In a clockwork's speed governor, four small weights swing out and rub inside a fixed cup. This part turns with the shaft and carries the weights.

Datum: the face of the shaft's collar, and the shaft's axis.
- Shaft: 2 mm in diameter, knurled. It floats 0.15 mm either way.
- Cup: 12 mm inside diameter. Its floor is 4.6 mm from the datum, with a 0.9 mm corner radius.
- Weights: 1.5 mm thick brass with a 1.4 mm hole. They hang in two pairs, side by side, on opposite sides, with the holes 3.85 mm from the axis. Their inner edge is at 1.85 mm radius.

Each weight must swing freely by about 4° in and out, and must not come off. Speed is up to 2,100 rpm, the torque 0.5 N·mm, and each weight pulls with under 0.1 N. The cup runs dry. 30,000 a year.

Forces are tiny here; the piece count matters more. A zinc die casting gives disc, hub and both pivot pins in one shot, where a stamped disc would need two pins riveted in.

The 1 mm disc is 9.8 mm in diameter, which leaves 1.1 mm to the cup's wall. The hub is 3.2 mm thick, so the weights' inner edges clear it by 0.25 mm and can swing in.

Length adds up from the weights: a 1 mm disc, two weights of 1.5 mm and three gaps of 0.1 mm make 4.3 mm. The cup's floor is at 4.6 mm, so 0.3 mm remains, and 0.15 mm when the shaft floats toward it.

The pins are 1.3 mm in the weights' 1.4 mm holes. Their ends are cast longer and staked to 2 mm heads once the weights are on. The hub's 1.96 mm bore is pressed over the knurled shaft, up to its collar.

The part in OpenSCAD (millimetres):

```openscad
// Carrier. Carries the flyweights on two pins whose ends are staked.
//
// z = 0 is the disc's face toward the cup's floor. The hub's other end, at z = CARRIER_L (4.3 mm), meets the shaft's collar, the datum.

$fn = 96;

SHAFT_D = 2;
PLAY = 0.1;
PRESS = 0.04;
CARRIER_R = 4.9;
CARRIER_T = 1;
CARRIER_HUB_D = 3.2;
WEIGHT_T = 1.5;
WEIGHT_PIN = 3.85;
WEIGHT_PIN_D = 1.3;
WEIGHT_HEAD_D = 2;
WEIGHT_HEAD_T = 0.4;
WEIGHT_LAYERS = 2;  // blanks side by side on each pin, since one of their joint thickness can't be pierced so finely
CARRIER_L = CARRIER_T + WEIGHT_LAYERS * (WEIGHT_T + PLAY) + PLAY;
staked = true;
eps = 0.01;

head_d = staked ? WEIGHT_HEAD_D : WEIGHT_PIN_D;
head_t = staked ? WEIGHT_HEAD_T : WEIGHT_HEAD_T * pow(WEIGHT_HEAD_D / WEIGHT_PIN_D, 2);

module pin() {
    cylinder(d = WEIGHT_PIN_D, h = CARRIER_L + head_t);
    translate([0, 0, CARRIER_L])
        cylinder(d = head_d, h = head_t);
}

module carrier() {
    difference() {
        union() {
            cylinder(r = CARRIER_R, h = CARRIER_T);
            cylinder(d = CARRIER_HUB_D, h = CARRIER_L);
            for (a = [0, 180])
                rotate([0, 0, a])
                    translate([WEIGHT_PIN, 0, 0])
                        pin();
        }
        translate([0, 0, -eps])
            cylinder(d = SHAFT_D - PRESS, h = CARRIER_L + 2 * eps);
    }
}

carrier();
```
